A transport vehicle needs a panel to close each end of its body. Heights are from the ground; s runs along the panel's outer face from its middle.

The shelf above, at 288.5, sets the outline: a bow of radius 1,460, corners of radius 80, then straight sides 900 apart. Flat side panels, 1.5 mm thick, begin 195 mm behind the bow's foremost point. A floor plate lies below at 40.

It must let out: a light 6 high round each corner, at height 231, from s = 368 to 499; a scanner's lamps in the corner at positive s, about 39 x 19, centred at 269; and a bumper lead in a 5.6 mm sleeve at s = -382, height 52.5. At that height a bumper rail is held by seven M3 screws, 116 apart. The seams must be invisible. 240 a year.

The panel follows a given outline and joins flush with 1.5 mm sheet, so it is 1.5 mm DC01, welded and ground at the seams. All its curves run one way, so it can be rolled from a flat blank about 1,130 mm long and 248.5 high, with no press tool.

The laser cuts the two light slots and the lamp window while the blank is flat. The slots are 6.8 mm high, which leaves 0.4 mm all round the light. The window is only in the corner that has the scanner; its top edge stays 10 mm below the shelf, so the weld there has sound metal.

The seven bumper holes are drilled after rolling, so they are round and square to the bow. They are 4.2 mm, for M3 clinch nuts, as 1.5 mm of sheet is too thin for a thread. The lead gets a 6 mm hole. Foot, slots and window are deburred by 0.3 mm; the edges to be welded stay square.

The part in CadQuery (millimetres):

```python
"""End skin. z = 0 is its foot, 40 above the ground; x = 0 is the middle of the vehicle, 895 behind the bow's foremost point."""

from math import asin, atan2, cos, hypot, pi, sin
import cadquery as cq

LENGTH = 1850
WIDTH = 900
BUMPER_OUT = 30
BUMPER_H = 25
BUMPER_Z = 40
APEX = LENGTH / 2 - BUMPER_OUT
END_R, CORNER_R = 1460, 80
LAND = 3  # straight between the bow and the corner of an end skin
SEAM_X = 700  # ground-flush weld between side and end skins
SKIN_T = 1.5
SKIN_Z = 40
SHELF_T, SHELF_Z = 1.5, 290
SKIN_H = SHELF_Z - SHELF_T - SKIN_Z
BOW = asin((WIDTH / 2 - CORNER_R) / hypot(END_R - CORNER_R, LAND)) - atan2(LAND, END_R - CORNER_R)
CORNER_X, CORNER_Y = APEX - END_R + (END_R - CORNER_R) * cos(BOW) - LAND * sin(BOW), WIDTH / 2 - CORNER_R
S_BOW = END_R * BOW
S_CORNER = S_BOW + LAND
S_SIDE = S_CORNER + CORNER_R * (pi / 2 - BOW)
S_SEAM = S_SIDE + CORNER_X - SEAM_X
S_DIAGONAL = S_SIDE - CORNER_R * pi / 4
LIGHT_Z = 231
LIGHT_H = 6
LIGHT_PLAY = 0.4
LIGHT_S = (S_CORNER - 28, S_SIDE - 1)
WINDOW_Z, WINDOW_W, WINDOW_H, WINDOW_R = 269, 39, 19, 3
BUMPER_SCREWS_S = [116 * k for k in range(-3, 4)]
EDGE_LEAD_S = -382
EDGE_LEAD_D = 6
BUMPER_M = 3
CLINCH_HOLE = {3: 4.2, 4: 5.4}
SHEET_BREAK = 0.3


def on_end(s, off=0):
    """The point s along the front end's skin and off outside it, with the angle of the normal there."""
    a, side = abs(s), -1 if s < 0 else 1
    angle = min(a, S_BOW) / END_R + (min(max(a, S_CORNER), S_SIDE) - S_CORNER) / CORNER_R
    if a <= S_BOW:
        x, y = APEX - END_R + (END_R + off) * cos(angle), (END_R + off) * sin(angle)
    else:
        run = min(a - S_CORNER, 0) + max(a - S_SIDE, 0)
        x, y = CORNER_X + (CORNER_R + off) * cos(angle) - run * sin(angle), CORNER_Y + (CORNER_R + off) * sin(angle) + run * cos(angle)
    return x, side * y, side * angle


def end_edges(path, s0, s1, off):
    """Continues the path along the front end from s0 to s1, in either direction."""
    low, high = min(s0, s1), max(s0, s1)
    stations = [low, *(s for s in (-S_SIDE, -S_CORNER, -S_BOW, S_BOW, S_CORNER, S_SIDE) if low + 1e-6 < s < high - 1e-6), high]
    if s0 > s1:
        stations.reverse()
    for a, b in zip(stations, stations[1:]):
        p, q, r = (on_end(s, off) for s in (a, (a + b) / 2, b))
        path = path.lineTo(*r[:2]) if abs(p[2] - r[2]) < 1e-6 else path.threePointArc(q[:2], r[:2])
    return path


def end_band(s0, s1, inner, outer, z=0):
    """The strip that follows the front end from s0 to s1, between two distances from the skin's face."""
    path = cq.Workplane("XY", origin=(0, 0, z)).moveTo(*on_end(s0, outer)[:2])
    path = end_edges(path, s0, s1, outer).lineTo(*on_end(s1, inner)[:2])
    return end_edges(path, s1, s0, inner).close()


def end_place(s, z):
    """A workplane on the front end, with its normal out of the skin."""
    x, y, angle = on_end(s)
    return cq.Workplane(cq.Plane(origin=(x, y, z), xDir=(0, 0, -1), normal=(cos(angle), sin(angle), 0)))


LIGHT_SLOT = (LIGHT_S[0] - LIGHT_PLAY, LIGHT_S[1] + LIGHT_PLAY)
BUMPER_MID = BUMPER_Z + BUMPER_H / 2

skin = end_band(-S_SEAM, S_SEAM, -SKIN_T, 0).extrude(SKIN_H)
for s0, s1 in (LIGHT_SLOT, (-LIGHT_SLOT[1], -LIGHT_SLOT[0])):
    skin = skin.cut(end_band(s0, s1, -3, 1, LIGHT_Z - SKIN_Z).extrude(LIGHT_H / 2 + LIGHT_PLAY, both=True))

window = (
    end_place(S_DIAGONAL, WINDOW_Z - SKIN_Z)
    .placeSketch(cq.Sketch().rect(WINDOW_H, (2 * CORNER_R - SKIN_T) * sin(WINDOW_W / 2 / CORNER_R)).vertices().fillet(WINDOW_R))
    .extrude(-10)
)
skin = skin.cut(window)

face = end_edges(cq.Workplane("XY").moveTo(*on_end(-S_SEAM)[:2]), -S_SEAM, S_SEAM, 0).wire().val()


def outside(edge):
    middle = edge.positionAt(0.5)
    return face.distance(cq.Vertex.makeVertex(middle.x, middle.y, 0)) < 0.01


skin = (
    skin.edges()
    .filter(lambda e: outside(e) and e.BoundingBox().zlen < WINDOW_H and e.Center().z < SKIN_H - 1)
    .chamfer(SHEET_BREAK)  # foot, light slots and window; the rest is welded
)

for s in BUMPER_SCREWS_S:
    skin = skin.cut(end_place(s, BUMPER_MID - SKIN_Z).circle(CLINCH_HOLE[BUMPER_M] / 2).extrude(-5))
skin = skin.cut(end_place(EDGE_LEAD_S, BUMPER_MID - SKIN_Z).circle(EDGE_LEAD_D / 2).extrude(-5))

result = skin
```
